Two uprights, 104 mm apart, stand on a serving robot's deck and carry the front ends of four trays, a display and the head. 4,000 a year. Heights are from the deck, on the upright's centreline.

- Two M5 screws come up through the deck, 28 mm apart, and enter by 15 mm.
- Rear face, M5: foot bracket, which is screwed to the deck, at 21; tray brackets at 70.5, 277, 483.5 and 690; head bracket at 795 and 819.
- Front face, M4: display carrier at 395 and 769.
- The front shell has pegs of 7.6 mm, 8 mm long, at 111 and 317. The upper one locates it. A 3.5 mm screw reaches each peg from behind.
- Front and rear faces are 20 mm apart.
- Load on each: 30 N of push at 941, and 30 N from each tray, 70 mm behind the centreline.
- A loudspeaker of 59 mm diameter sits midway between the uprights; cables run 49 mm outboard of each centreline.

Nearly every joint lies on one line, so the section is built round that line. An extrusion of 40 × 20 mm has a solid web 10 mm wide in its middle, which takes all the cross threads and the peg holes. Two round ports beside it are extruded at 4.2 mm, ready to be tapped M5 for the deck's screws. The bar is then only sawn to 829 mm, drilled and tapped.

The upper peg hole is 8 mm and locates the shell; the lower is 9 mm, so that the two do not fight. Both are 8.5 mm deep, with a lead-in.

The weakest section is at the lower peg hole. The push gives 30 × 830 = 24.9 N m there and three trays add 6.3 N m; on about 1,380 mm³ that is 23 MPa, far below the alloy's strength. The 40 mm width leaves 2.5 mm to the loudspeaker.

The model, in CadQuery:

```python
"""Column upright."""

import math
import cadquery as cq

TRAY_LEVELS = tuple(356 + 206.5 * k for k in range(4))  # the trays come off, but have no other levels to be set to
TRAY_SEAT = 6.5
DECK_Z, DECK_T = 266, 5
UPRIGHT = (40, 20)
UPRIGHT_WALL = 2.2
UPRIGHT_WEB = 10
PORT_X = 14
SPIGOT = 8
SPIGOT_HOLES = (9, 8)
COLUMN_UPRIGHT_TOP = 1100
COLUMN_SCREWS = (382, 588)
CRADLE_SCREWS = (666, 1040)
MAST_SCREWS = (1066, 1090)
BRACKET_HOLE = 21
CLEAR = {3: 3.4, 4: 4.5, 5: 5.5, 6: 6.6, 10: 10.5}
LEAD_CHAMFER = 0.5


def tan(degrees):
    return math.tan(math.radians(degrees))


def pairs(points):
    """Each point on the right, and its twin on the left."""
    return [(s * p[0], *p[1:]) for p in points for s in (1, -1)]


DECK_TOP = DECK_Z + DECK_T


def upright(length):
    """A solid web in the middle takes the cross threads; two screw ports take the deck's screws."""
    width, depth = UPRIGHT
    cell = width / 2 - UPRIGHT_WALL - UPRIGHT_WEB / 2
    cells = (
        cq.Workplane("XY")
        .pushPoints(pairs([((UPRIGHT_WEB + cell) / 2, 0)]))
        .rect(cell, depth - 2 * UPRIGHT_WALL)
        .extrude(length)
        .edges("|Z")
        .fillet(1)
    )
    ports = (
        cq.Workplane("XY")
        .pushPoints(pairs([(PORT_X, 0)]))
        .circle(4.6)
        .circle(2.1)
        .extrude(length)
    )
    return (
        cq.Workplane("XY")
        .rect(width, depth)
        .extrude(length)
        .edges("|Z")
        .fillet(1.5)
        .cut(cells)
        .union(ports)
    )


BRACKET_SEATS = tuple(z + TRAY_SEAT for z in TRAY_LEVELS)
BRACKET_SCREWS = (DECK_TOP + BRACKET_HOLE, *(z - BRACKET_HOLE for z in BRACKET_SEATS))
PORT_THREAD = 18
COLUMN_THREADS = {5: BRACKET_SCREWS + MAST_SCREWS, 4: CRADLE_SCREWS}
top = COLUMN_UPRIGHT_TOP
threads = COLUMN_THREADS
screws = COLUMN_SCREWS

bar = upright(top - DECK_TOP)
bar = bar.cut(
    cq.Workplane("XY").pushPoints(pairs([(PORT_X, 0)])).circle(2.5).extrude(PORT_THREAD)
)

front = cq.Workplane("XZ", origin=(0, -UPRIGHT[1] / 2, 0))
for d, heights in threads.items():
    bar = bar.copyWorkplane(front).pushPoints([(0, z - DECK_TOP) for z in heights]).hole(d)
bar = bar.copyWorkplane(front).pushPoints([(0, z - DECK_TOP) for z in screws]).hole(CLEAR[4])

for d, z in zip(SPIGOT_HOLES, screws):
    spigot_hole = (
        cq.Workplane("XY", origin=(0, -UPRIGHT[1] / 2, z - DECK_TOP))
        .polyline([
            (0, 0),
            (d / 2 + LEAD_CHAMFER, 0),
            (d / 2, LEAD_CHAMFER),
            (d / 2, SPIGOT + 0.5),
            (0, SPIGOT + 0.5 + d / 2 / tan(59)),
        ])
        .close()
        .revolve(360, (0, 0, 0), (0, 1, 0))
    )
    bar = bar.cut(spigot_hole)

result = bar
```
